The wearing part of a small vacuum gripper: it seals on the workpiece and is changed by hand. Depths run down from the face of the fitting that it butts against.

The fitting's spigot is 10 mm in diameter and ends at 4.1 mm in a round-nosed 11 mm button, 0.7 mm thick. A stiff hoop, 14 mm outside, 12.6 mm inside and 2 mm high, sits round the neck from 2 to 4 mm and is fitted first.

Workpieces are smooth, flat or domed down to 13 mm radius, with a 25 mm clear patch; placing error is 1 mm sideways and 1.5 mm in height. Pull asked is 5.9, 12 and 16 N at 20, 60 and 90 kPa. It must stay on the spigot at 32 N. Stay within 10 mm of depth.

Expect oil mist, ozone and 80 °C. Yearly need: 50,000, plus spares.

Ozone and oil together point to chloroprene, here at 50 Shore A, injection moulded.

The lip is 22 mm across, so that flattened and 1 mm off centre it stays on the patch. The skirt is a straight 30 degree cone, 0.82 mm thick, which the intended moulding shop can fill. A 45 degree bevel puts the sealing edge at 20.8 mm, away from the parting line at the rim. A dome of 13 mm radius seats on the cone at 13 mm diameter.

Inside the neck, the throat narrows from 11.2 to 9.6 mm and ends in a catch behind the button. The socket below is 10.6 mm, under the button's size, so the rubber is squeezed 24% against the hoop and seals. The socket is open, so core and pin meet at the catch without an undercut; slides form the hoop's groove.

Total height is 8.1 mm. I estimate 5.3 N at 20 kPa, short of the 5.9 N asked, and no lip that stays on the patch makes that up: the largest, 22.2 mm, flattens to 23 mm and gives 5.3 × (22.2 / 22)² = 5.4 N. So the mould must wait until the lead engineer settles one of two changes with the buyer. A 23.4 mm lip would give 5.3 × (23.4 / 22)² = 6.0 N, but it flattens to 24.2 mm and, 1 mm off centre, needs a patch of 26.2 mm. Or the lowest vacuum rises to 23 kPa, where the cup as drawn gives about 5.9 N. I would take the 23 kPa, which leaves cup and patch alone. The model still has the 22 mm lip.

The model, in build123d:

```python
"""Cup. Rubber cup as moulded: skirt, neck with the ring's groove, and inside it the coned throat, catch and open socket.

Heights count up from the lip plane at z = 0; the fitting's face is at z = 8.1.
"""

import math
from build123d import *

LIP_D = 22
LIP_BEVEL = 0.6  # 45 degrees, from the rim in to the sealing edge; it gives the 0.8 wall that rubber needs to fill
SKIRT_ANGLE = 30  # of both faces; the underside is one smooth cone from the sealing edge to the socket
SKIRT_BLEND = 0.5
NECK_D = 14.4
CUP_H = 8.1
CONE_BLEND = 1.5
STRETCH = 0.4  # socket and throat are moulded this much under the spigot's diameters
MOUTH_D = 11.2  # takes the button, and narrows from here all the way to the catch
CATCH_LAND = 0.4
CATCH_RISE = 0.1  # its tip stands clear of the button's back, so that it can spring in
CATCH_R = 0.25
RING_H = 2
RING_Z = 4.1
RING_BORE = 12.6
RING_GRIP = 0.1  # the groove is moulded this much over the ring's bore
RING_EDGE_R = 0.2
SPIGOT_D = 10
SPIGOT_H = 4.1  # sets the button low in the ring, so that the collar cannot roll off it
BUTTON_D = 11  # squeezes the neck by 24% against the ring, which is the seal
BUTTON_H = 0.7
SKIRT_SLOPE = math.tan(math.radians(SKIRT_ANGLE))
SEALING_R = LIP_D / 2 - LIP_BEVEL
BARB_Z = CUP_H - SPIGOT_H + BUTTON_H
CATCH_Z = BARB_Z + CATCH_RISE


def corners(sketch, *points):
    """The corners of a half section that lie at these (radius, height)."""
    return [sketch.vertices().sort_by_distance((r, h, 0))[0] for r, h in points]


lip, neck, groove = LIP_D / 2, NECK_D / 2, (RING_BORE + RING_GRIP) / 2
throat, socket = (SPIGOT_D - STRETCH) / 2, (BUTTON_D - STRETCH) / 2
root = (neck, LIP_BEVEL + (lip - neck) * SKIRT_SLOPE)
cone_top = (socket, (SEALING_R - socket) * SKIRT_SLOPE)
groove_corners = (groove, RING_Z), (groove, RING_Z + RING_H)
catch_corners = (throat, CATCH_Z), (socket, BARB_Z)
with BuildPart() as cup:
    with BuildSketch(Plane.XZ) as half:
        Polygon((SEALING_R, 0), (lip, LIP_BEVEL), root,
                (neck, RING_Z), *groove_corners, (neck, RING_Z + RING_H), (neck, CUP_H),
                (MOUTH_D / 2, CUP_H), (throat, CATCH_Z + CATCH_LAND), *catch_corners, cone_top, align=None)
        fillet(corners(half, root), SKIRT_BLEND)
        fillet(corners(half, cone_top), CONE_BLEND)
        fillet(corners(half, *groove_corners), RING_EDGE_R)
        fillet(corners(half, *catch_corners), CATCH_R)
    revolve(axis=Axis.Z)

result = cup.part
```
